Along each side of a furnace's working platform the deck needs an edge member. It also holds up one corner of a water manifold.

Lengths count from the rear corner:
- The edge runs 2640 mm forward. At the rear it meets a cross member at a right angle; the front end is free.
- Three stubs, 80 mm high, come from the platform's main box and support it at 1285, 1905 and 2525 mm.
- The 10 mm steel deck lies on top.
- The manifold's tab is bolted to the outer face with one M12 at 1178 mm, 40 mm below the deck. It pulls down with 0.5 kN.
- The platform's load puts up to 1 kN on the rear corner.
- The platform tilts, and is exposed to heat and slag dust.

Number needed: 120 a year, half for each side.

I use 80 × 43 × 6 channel in S235: as high as the stubs, with a flat back for the manifold's tab and a flange for the deck's weld. It is sawn to 2640, mitred at 45 degrees at the rear for a closed corner, and cut square at the front.

The rear part overhangs the first stub by 1285. With 1 kN at the corner and the manifold's 0.5 kN at 107, the moment is 1.34 kNm. The section modulus is 21.6 cm³, so the stress is 62 MPa, even without help from the deck.

One 13.5 hole takes the M12, 1178 from the rear and halfway up the web. Because the hole is at mid-height and the channel is symmetrical, the piece can be turned over and serves both sides.

CAD program (CadQuery, mm):

```python
"""Side edge beam, drawn standing on its rear end: z runs forward from the rear corner, the outer face is x = 0, and y = 0 is halfway up the web.
EDGE_REAR, EDGE_FRONT and HANGER_Y count forward from the furnace's axis."""

import math
import cadquery as cq

CHANNEL_80 = (43, 80, 6)
METRIC = {4: (7, 2.8, 3.2, 0.7, 4.5), 5: (8, 3.5, 4.7, 0.8, 5.5), 6: (10, 4, 5.2, 1, 6.6), 8: (13, 5.3, 6.8, 1.25, 9),
          10: (16, 6.4, 8.4, 1.5, 11), 12: (18, 7.5, 10.8, 1.75, 13.5), 16: (24, 10, 14.8, 2, 18), 20: (30, 12.5, 18, 2.5, 22), 24: (36, 15, 21.5, 3, 26)}
EDGE_REAR = -1905
EDGE_FRONT = 735
HANGER_Y = -727


def clear(thread):
    return METRIC[thread][4]


section = CHANNEL_80
length = EDGE_FRONT - EDGE_REAR
start = 45
end = 0
holes = [(0, HANGER_Y - EDGE_REAR, clear(12))]

wide, high, wall = section
first, last = (wide * math.tan(math.radians(mitre)) for mitre in (start, end))
bar = (
    cq.Workplane("XZ")
    .polyline([(0, 0), (wide, first), (wide, length - last), (0, length)])
    .close()
    .extrude(high / 2, both=True)
)
bar = bar.cut(
    cq.Workplane("XY")
    .box(wide, high - 2 * wall, length + 2 * wide)
    .translate((wall + wide / 2, 0, length / 2))
)
for y, z, d in holes:
    bar = bar.cut(cq.Workplane("YZ", origin=(0, y, z)).circle(d / 2).extrude(wall))

result = bar
```
